A turbo pump hangs under the floor of our evaporator's chamber, below a 63 mm port. Its inlet has a fine splinter mesh with 1 mm openings, which a dropped screw could damage. Design a guard above that mesh that stops anything as large as the 5.5 mm head of an M3 screw and costs the pump as little flow as possible.

The port has a recess at floor level, 68 mm across and 3 mm deep, which leaves a ledge round the 63 mm bore. The guard lies there. A loose ring-shaped baffle, 67.6 mm outside with a 0.9 mm wall, stands on top of it and needs at least 2 mm of the recess to hold it in place.

It must lift out by hand for cleaning and suit high vacuum. Volume: 12 a year.

Hexagonal holes leave more open area than round ones with the same web, so the screen is a disc with 85 of them, 5.2 mm across flats with 0.8 mm webs between. A 5.5 mm screw head cannot pass. The holes add up to 85 × 23.4 = 1,990 mm², 64% of the port's 3,117 mm².

All holes lie within 30.5 mm of the centre, inside the port's 31.5 mm radius, so none is wasted over the ledge. The solid rim outside them rests on 2.3 mm of ledge, and the baffle's wall stands directly above that, so its weight does not bend the perforated part.

The disc is 67.6 mm across, loose enough in the 68 mm recess to lift out. At 0.61 mm thick it leaves the baffle 2.4 mm of recess.

It is laser-cut from 304 sheet, which needs no tool for 12 a year, then electropolished for the vacuum.

The part in FreeCAD (millimetres):

```python
"""Pump screen."""

import math

import FreeCAD as App
import Part
from FreeCAD import Vector

PUMP_BORE = 63
SCREEN_D = 67.6
SCREEN_T = 0.61


def sin(angle):
    return math.sin(math.radians(angle))


def make_pump_screen():  # a lift-out guard that keeps heavy things off the splinter mesh in the pump's centring ring
    pitch, web = 6, 0.8
    cells = [((i + j % 2 / 2) * pitch, j * pitch * sin(60)) for i in range(-6, 6) for j in range(-6, 7)]
    radius = (pitch - web) / 2 / sin(60)
    corners = [Vector(radius * sin(a + 90), radius * sin(a), 0) for a in range(30, 390, 60)]
    hexagon = Part.Face(Part.makePolygon(corners + corners[:1]))
    hole = hexagon.extrude(Vector(0, 0, SCREEN_T))
    holes = [hole.translated(Vector(*cell, 0)) for cell in cells if math.hypot(*cell) < PUMP_BORE / 2 - 3]
    return Part.makeCylinder(SCREEN_D / 2, SCREEN_T).cut(holes)


result = make_pump_screen()
Part.show(result)
```
